Job: close the front of a plotter's carriage and carry the whole pen lift. One a machine, 2,000 a year.

Datum is the middle of the beam that the carriage rolls on, x along it, y up.

Behind the plate:
- upper wheel bolts, M5, at (±27, 16)
- lower wheel bolts, M5, which eccentrics in the opposite plate move on a circle of 0.8 mm radius about (±26.2, −16); this plate must not hold them back
- lift motor, NEMA 17, at (0, 63), shaft forward, pilot 22, M3 on a 31 square

On the front face:
- miniature guide rail 9 wide and 60 long, M3 screws at (0, −1), (0, 19) and (0, 39), reaching 3 mm past the rail
- two small sensors on M2 screws, at (±6, 79.5) and (19, ±6)

The lift pushes with about 19 N at mid-stroke. The guide rail needs a flat seat, and nothing may stand out behind where the motor sits.

Everything bolts flat against one face or the other, and the guide rail needs its face true, so this is a laser-cut 3 mm aluminium plate with no bends. Three millimetres also matches the reach of the guide's screws: they fill the thread and end flush at the back.

The lower bolts set the unusual holes. A 5 mm bolt on a circle of 0.8 mm radius sweeps 6.6 mm, so the holes are 7 mm. The bolt then follows its eccentric, and the axle can't be skewed by two adjusters that disagree.

The foot is 68 x 46 round the axles. A neck 44 wide, just over the motor's 42.3, runs up to y = 85 and backs the guide, the motor and the upper sensor. The pilot hole's lower edge is at y = 51.9 and the guide ends at 49, so the guide is supported over its full length. Holes for guide and sensors are drilled and tapped in a jig, which keeps the three guide screws in line.

The part in CadQuery (millimetres):

```python
"""Front plate."""

import cadquery as cq

PLATE, PLATE_HALF, PLATE_LOW, PLATE_R = 3, 34, 23, 6
AXLE_X = 27
AXLE_Y = 16
M5_HOLE = 5.3
FLOAT_HOLE = 7
THROW = 0.8
MOTOR_HOLES = 31
PILOT_HOLE = 22.3
M3_HOLE = 3.4
NECK_HALF = 22
LIFT_UP = 63
GUIDE_PITCH = 20
GUIDE_UP = 19
HOME_UP = 79.5
RANGE_AT = (19, 0)
SENSOR_HOLES = 12


def corners(low, high):
    """The upright edges of the plate between these heights in y."""
    return cq.selectors.BoxSelector((-PLATE_HALF - 1, low - 1, -1), (PLATE_HALF + 1, high + 1, PLATE + 1))


def truck_plate(upper, radius, lower_hole):
    """A plate round the four axles, with the outline that rises above them."""
    lower = [(-PLATE_HALF, PLATE_LOW), (-PLATE_HALF, -PLATE_LOW), (PLATE_HALF, -PLATE_LOW), (PLATE_HALF, PLATE_LOW)]
    heights = [y for _, y in upper]
    return (
        cq.Workplane("XY")
        .polyline(lower + upper).close()
        .extrude(PLATE)
        .edges("|Z").edges(corners(-PLATE_LOW, PLATE_LOW)).fillet(PLATE_R)
        .edges("|Z").edges(corners(min(heights), max(heights))).fillet(radius)
        .faces(">Z").workplane(origin=(0, 0, PLATE))
        .pushPoints([(-AXLE_X, AXLE_Y), (AXLE_X, AXLE_Y)]).hole(M5_HOLE)
        .pushPoints([(THROW - AXLE_X, -AXLE_Y), (AXLE_X - THROW, -AXLE_Y)]).hole(lower_hole)
    )


GUIDE_HOLES_AT = [(0, GUIDE_UP + i * GUIDE_PITCH) for i in (-1, 0, 1)]
SENSOR_HOLES_AT = [(-SENSOR_HOLES / 2, HOME_UP), (SENSOR_HOLES / 2, HOME_UP),
                   (RANGE_AT[0], RANGE_AT[1] - SENSOR_HOLES / 2), (RANGE_AT[0], RANGE_AT[1] + SENSOR_HOLES / 2)]

step, top = PLATE_LOW + 6, LIFT_UP + NECK_HALF
blank = truck_plate([(NECK_HALF, step), (NECK_HALF, top), (-NECK_HALF, top), (-NECK_HALF, step)], 3, FLOAT_HOLE)

result = (
    blank
    .pushPoints(GUIDE_HOLES_AT).hole(3)
    .pushPoints(SENSOR_HOLES_AT).hole(2)
    # motor seat
    .center(0, LIFT_UP).hole(PILOT_HOLE)
    .rarray(MOTOR_HOLES, MOTOR_HOLES, 2, 2).hole(M3_HOLE)
)
```
